- Job: roof and two outer walls of a sixteen-port module cage, pressed into a circuit board. 50,000 a year.
- Datum: x from the mouth, y from the middle, z from the board.
- Outer ports end at y = ±56.875; their ceiling is z = 25.25. The panel opening allows a body 114.25 wide, up to z = 25.5.
- Seven inner walls at 14.25 pitch send 0.25 thick tabs through the roof at x = 11.3 (2.2 long), 33.6 and 51.2 (3.3), then fold sideways. Flush pegs, 2.5 long, come through at x = 4.5.
- Latch plates put 2.5 x 0.25 keys through the sides at z = 9.66 and 16.18, x = 4, 15, 22, 29 on +y and 8, 18.5, 25.5, 32.5 on -y. Four keys carry 45 N.
- Lapping pieces have 1.7 square windows. Rear cover, x = 60: roof y = 0, ±23.3, ±46.6; sides z = 7.9, 17.9. Front springs, x = 10.8: sides z = 6.4, 19.4. Floor ears, x = 20.5, 38.5: sides z = 3.4.
- The rear cover's inner face is at x = 63, its bends 0.3 inside. The front springs lap the roof to x = 13.1. The floor's ears are 5 wide and pass under the sides at z = 0.33 to 0.58.
- Eight connectors with closed tops lie under the roof from x = 47.6 to the rear; the press seats them through it.
- Board holes: 1.05, plated, no solder.
- Air must pass; no air hole over 3 across.

The port edge and the body limit leave 0.25 for the sheet. I use nickel silver, nickel plated, from a progressive die with two bends of 0.3 inside radius.

Each side wall ends in five needle-eye pins, 1.2 wide for the 1.05 holes, with 2.0 shoulders that stand on the board. The wall itself stops 0.33 above it.

The roof slots are 1.0 wide, so the inner walls' tabs have room for their fold. Key slits are 2.6 x 0.35. Both sides carry the same sixteen, so one pattern serves; the unused ones stay under 3 long. Bearing at a key is 45 / (4 x 0.25 x 0.25) = 180 MPa.

Seventeen lances, 1.5 square and raised 13 degrees, catch the windows of the lapping pieces. They need no separate fasteners. The lower edge is notched where the floor's ears pass under.

The roof has 128 vents of 2.0 and 2.2, and each side 19 of 2.0. Only 96 of the roof's are clear: the 24 at x = 51.3 and 54.8 lie over the connectors' closed tops, and the front springs cover the eight at x = 11.4, the outer two in part.

The model, in FreeCAD:

```python
"""Cover."""

import FreeCAD as App
import Part
from FreeCAD import Vector

T, BEND_R = 0.25, 0.3
STRIP_T = 0.08  # sheet of the front springs, which also lap under the floor
COLUMNS, PITCH = 8, 14.25
DEPTH = 63.25
HEIGHT, STANDOFF = 25.5, STRIP_T + T  # over the board: room under the floor for a spring's sheet and an inner wall's folded tab
PORT_H = 8.95
HALF_W = (COLUMNS * PITCH + T) / 2
FLOOR, ROOF, MID = STANDOFF + T, HEIGHT - T, (STANDOFF + HEIGHT) / 2
BACK = DEPTH - T
COVER_L = BACK - BEND_R
COLUMN_Y = [(i - (COLUMNS - 1) / 2) * PITCH for i in range(COLUMNS)]
DIVIDER_Y = [y + PITCH / 2 for y in COLUMN_Y[:-1]]
PLAY = 0.05
VENT_D, REAR_VENT_D, VENT_ROW = 2.0, 2.2, 3.2
OUTER_VENT_X = (15.8, 24.8, 33.7, 42.0, 51.3)
MIDDLE_VENT_X, REAR_VENT_X = (11.4, 20.4, 29.2, 37.8), (46.6, 54.8)
WALL_VENT_X, WALL_VENT_PITCH, WALL_VENT_UP, PORT_VENTS, GAP_VENTS = 16, 4.5, (9, 5.5), 7, 5
ROOF_TABS = ((11.3, 2.2, 2.8), (33.6, 3.3, 4.1), (51.2, 3.3, 4.1))
TAB_SLOT_W = 1.0
PEG_X = 4.5  # flush keys under the spring strips, which hold the dividers on pitch at the mouth
PIN_L, PIN_BELLY, PIN_LEG, PIN_TIP, PIN_EYE_R, PIN_SHOULDER = 2.6, 1.2, 0.35, 0.3, 0.1, 2.0
PIN_X = (16, 27, 44, 52, 60)
LANCE, LANCE_RISE, LANCE_GAP = 1.5, 13, 0.02
CATCH_X, CATCH_PITCH, CATCHES = 60.0, 23.3, 5
SIDE_CATCH_Z = (MID - 5, MID + 5)
EAR_X = (20.5, 38.5)
EAR_W = 5
EAR_CATCH_Z = 3.4
SKIRT_X = 13.1
SIDE_FINGER_Z = 6.5
STRIP_CATCH_X = 10.8
SEPARATOR_H = ROOF - FLOOR - 2 * PORT_H
KEY_X = (4, 8, 15, 18.5, 22, 25.5, 29, 32.5)
KEY_L = 2.5
KEY_SLIT_W = 0.35


def hood(half_w, top, radius):
    """A block over the cover's length, rounded along its two upper edges."""
    block = Part.makeBox(COVER_L, 2 * half_w, top - STANDOFF, Vector(0, -half_w, STANDOFF))
    upper = [
        e for e in block.Edges
        if e.CenterOfMass.z > top - 0.01 and abs(e.CenterOfMass.y) > half_w - 0.01
    ]
    return block.makeFillet(radius, upper)


def plate(points):
    """A sheet T thick, centred on the XZ plane."""
    corners = [Vector(x, -T / 2, z) for x, z in points]
    return Part.Face(Part.makePolygon(corners + corners[:1])).extrude(Vector(0, T, 0))


def needle_eye(length, belly, leg, tip, eye_r, shoulder, shoulder_h):
    """A press-fit pin that hangs from its shoulder, which stands on the board. Where the eye ends, the pin is narrower than its hole."""
    top, bottom = -0.3 * length, -0.5 * length
    half = [(shoulder / 2, shoulder_h), (shoulder / 2, 0), (leg, 0), (belly / 2, top), (belly / 2, bottom), (tip / 2, -length)]
    eye = [(belly / 2 - leg, top), (belly / 2 - leg, bottom)]
    eye_end = bottom - (length + bottom) * (belly - 2 * leg) / (belly - tip)
    hole = plate([(0, 0), *[(-x, z) for x, z in eye], (0, eye_end), *eye[::-1]])
    hole = hole.makeFillet(eye_r, [e for e in hole.Edges if abs(e.CenterOfMass.x) < 1e-4])
    return plate([(-x, z) for x, z in half] + half[::-1]).cut(hole)


def cage_pin():
    return needle_eye(PIN_L, PIN_BELLY, PIN_LEG, PIN_TIP, PIN_EYE_R, PIN_SHOULDER, FLOOR)


def wall_openings():
    """Vents, and slits for the latch plates' keys, the same in both side walls."""
    vents = [(i, s * WALL_VENT_UP[i % 2]) for i in range(PORT_VENTS) for s in (-1, 1)] + [(i, 0) for i in range(GAP_VENTS)]
    openings = [
        Part.makeCylinder(
            VENT_D / 2, 2 * HALF_W, Vector(WALL_VENT_X + i * WALL_VENT_PITCH, -HALF_W, MID + z), Vector(0, 1, 0)
        )
        for i, z in vents
    ]
    length = KEY_L + 2 * PLAY
    for x in KEY_X:
        for s in (-1, 1):
            z = MID + s * (SEPARATOR_H - T) / 2
            corner = Vector(x - length / 2, -HALF_W, z - KEY_SLIT_W / 2)
            openings.append(Part.makeBox(length, 2 * HALF_W, KEY_SLIT_W, corner))
    return openings


def slot(x, y, length, width):
    """A round-ended slot through the roof, along x."""
    r = width / 2
    x0, x1 = x - length / 2 + r, x + length / 2 - r
    outline = [
        Part.LineSegment(Vector(x0, y - r, ROOF), Vector(x1, y - r, ROOF)),
        Part.Arc(Vector(x1, y - r, ROOF), Vector(x1 + r, y, ROOF), Vector(x1, y + r, ROOF)),
        Part.LineSegment(Vector(x1, y + r, ROOF), Vector(x0, y + r, ROOF)),
        Part.Arc(Vector(x0, y + r, ROOF), Vector(x0 - r, y, ROOF), Vector(x0, y - r, ROOF)),
    ]
    return Part.Face(Part.Wire([g.toShape() for g in outline])).extrude(Vector(0, 0, T))


def tab_slots(tabs):
    return [slot(place, y, length, TAB_SLOT_W) for place, _, length in tabs for y in DIVIDER_Y]


def peg_slits():
    length = KEY_L + 2 * PLAY
    return [
        Part.makeBox(length, KEY_SLIT_W, T, Vector(PEG_X - length / 2, y - KEY_SLIT_W / 2, ROOF))
        for y in DIVIDER_Y
    ]


def plane(origin, x_dir, normal):
    x_dir, normal = Vector(*x_dir), Vector(*normal)
    return App.Placement(Vector(*origin), App.Rotation(x_dir, normal.cross(x_dir), normal, "ZXY"))


def lance_planes():
    """Where the cover's lances stand: on its outer face, x from a lance's root to its free edge."""
    planes = [plane((CATCH_X, (i - CATCHES // 2) * CATCH_PITCH, HEIGHT), (-1, 0, 0), (0, 0, 1)) for i in range(CATCHES)]
    for s in (-1, 1):
        planes += [plane((CATCH_X, s * HALF_W, z), (-1, 0, 0), (0, s, 0)) for z in SIDE_CATCH_Z]
        planes += [plane((STRIP_CATCH_X, s * HALF_W, MID + k * SIDE_FINGER_Z), (1, 0, 0), (0, s, 0)) for k in (-1, 1)]
        planes += [plane((x, s * HALF_W, EAR_CATCH_Z), (0, 0, 1), (0, s, 0)) for x in EAR_X]
    return planes


def placed(shape, place):
    moved = shape.copy()
    moved.Placement = place * moved.Placement
    return moved


wall_y = HALF_W - T / 2
lance = Part.makeBox(LANCE, LANCE, T, Vector(0, -LANCE / 2, -T / 2))
lance.rotate(Vector(0, 0, 0), Vector(0, 1, 0), -LANCE_RISE)
lance.translate(Vector(-LANCE / 2, 0, -T / 2))
window_w = LANCE + 2 * LANCE_GAP
lance_window = Part.makeBox(LANCE, window_w, 2 * T, Vector(LANCE_GAP - LANCE / 2, -window_w / 2, -T))

cover = hood(HALF_W, HEIGHT, BEND_R + T).cut(hood(HALF_W - T, ROOF, BEND_R))
pin = cage_pin()
pins = [pin.translated(Vector(x, s * wall_y, 0)) for x in PIN_X for s in (-1, 1)]
cover = cover.multiFuse(pins).removeSplitter()

# Side walls: openings, and room for the spring strip's corner and the bottom plate's ears
corner_room = Part.makeBox(SKIRT_X + T, 2 * HALF_W, STANDOFF + BEND_R, Vector(0, -HALF_W, 0))
ear_room = [
    Part.makeBox(EAR_W + 2 * PLAY, 2 * HALF_W, FLOOR + BEND_R, Vector(x - EAR_W / 2 - PLAY, -HALF_W, 0))
    for x in EAR_X
]
cover = cover.cut(wall_openings() + [corner_room] + ear_room)

# Roof: vents and slots
vents = [(x, y + s * VENT_ROW, VENT_D) for y in COLUMN_Y for x in OUTER_VENT_X for s in (-1, 1)]
vents += [(x, y, VENT_D) for y in COLUMN_Y for x in MIDDLE_VENT_X]
vents += [(x, y, REAR_VENT_D) for y in COLUMN_Y for x in REAR_VENT_X]
roof_vents = [Part.makeCylinder(d / 2, T, Vector(x, y, ROOF)) for x, y, d in vents]
cover = cover.cut(roof_vents + tab_slots(ROOF_TABS) + peg_slits())

# Lances, each in its window
places = lance_planes()
cover = cover.cut([placed(lance_window, place) for place in places])
cover = cover.multiFuse([placed(lance, place) for place in places])

result = cover
Part.show(result)
```
